Air pressure in a small gripper reaches each jaw lever through one roller running in a wedge's track. Design that roller. Datum: its own axis and mid-length.

- Track: two flanks at least 4.04 mm apart, cut through a hardened plate 4 mm thick. The roller bears on one flank at a time and must turn freely.
- Lever: two cheeks 4.2 mm apart, with a hardened 2 mm pin fixed across them.
- Load: 330 N on the roller when a closed jaw is pushed back.
- Motion: about 15 mm along the track and back, each cycle, for 5 million cycles.
- Lubrication: grease at assembly only.
- Quantity: 2,000 a year.

The load is small, but so is the contact. With 0.2 chamfers the roller touches the flank over 3.6 mm, so 330 N is 92 N per mm. On a 2 mm radius that gives a contact pressure of roughly 1,300 MPa. This calls for through-hardened bearing steel, so I take 100Cr6: turned and reamed from bar, hardened, then ground outside.

- Diameter 4.0 leaves at least 0.04 in the track, so the roller never rubs both flanks at once.
- Length 4.0 leaves 0.2 between the cheeks.
- A 2.1 bore leaves 0.1 on the pin for grease and still gives a wall of 0.95.

Pressure on the pin is 330 / (2 x 3.6) = 46 MPa, acceptable for slow, greased turning. Both ends of the bore are chamfered so that the pin enters easily.

The part in build123d (millimetres):

```python
"""Follower roller."""

import math
from build123d import *

SIDES = (1, -1)
BREAK = 0.2  # chamfer on small pieces
POINT = 140  # angle of the drills' points
FOLLOWER_D, FOLLOWER_L, FOLLOWER_BORE = 4, 4, 2.1  # a roller that turns on its greased pin


def outline(corners, plane=Plane.XY):
    """A sketch through corners (x, y) or (x, y, radius)."""
    with BuildSketch(plane) as sketch:
        with BuildLine():
            ring = [Vector(*c[:2]) for c in corners]
            ends = []
            for k, corner in enumerate(corners):
                radius = corner[2] if len(corner) > 2 else 0
                back, on = (ring[k - 1] - ring[k]).normalized(), (ring[(k + 1) % len(ring)] - ring[k]).normalized()
                cut = radius / math.tan(math.radians(back.get_angle(on)) / 2) if radius else 0
                ends.append((ring[k] + back * cut, ring[k] + on * cut))
                if radius:
                    TangentArc(*ends[k], tangent=-back)
            for (_, start), (end, _) in zip(ends, ends[1:] + ends[:1]):
                if (end - start).length > 1e-6:
                    Line(start, end)
        make_face()
    return sketch.sketch


def point_length(d):
    return d / 2 / math.tan(math.radians(POINT / 2))


def hole_form(steps, mouth=0, flat=False):
    """The room of a hole that goes down from z = 0 in steps (diameter, depth), with a countersink and a drill's point."""
    first, (last, deepest) = steps[0][0], steps[-1]
    wall, top = ([(mouth / 2, 0)], (mouth - first) / 2) if mouth else ([], 0)
    for d, depth in steps:
        wall += [(d / 2, -top), (d / 2, -depth)]
        top = depth
    with BuildPart() as form:
        revolve(outline([(0, 0), *wall, (0, -deepest - (0 if flat else point_length(last)))], Plane.XZ), Axis.Z)
    return form.part


def facing(at, normal):
    return Plane(at, z_dir=normal).location


with BuildPart() as roller:
    Cylinder(FOLLOWER_D / 2, FOLLOWER_L)
    chamfer(roller.edges().filter_by(GeomType.CIRCLE), BREAK)
    with Locations(*[facing((0, 0, side * FOLLOWER_L / 2), (0, 0, side)) for side in SIDES]):
        add(hole_form([(FOLLOWER_BORE, FOLLOWER_L)], FOLLOWER_BORE + 2 * BREAK, flat=True), mode=Mode.SUBTRACT)

result = roller.part
```
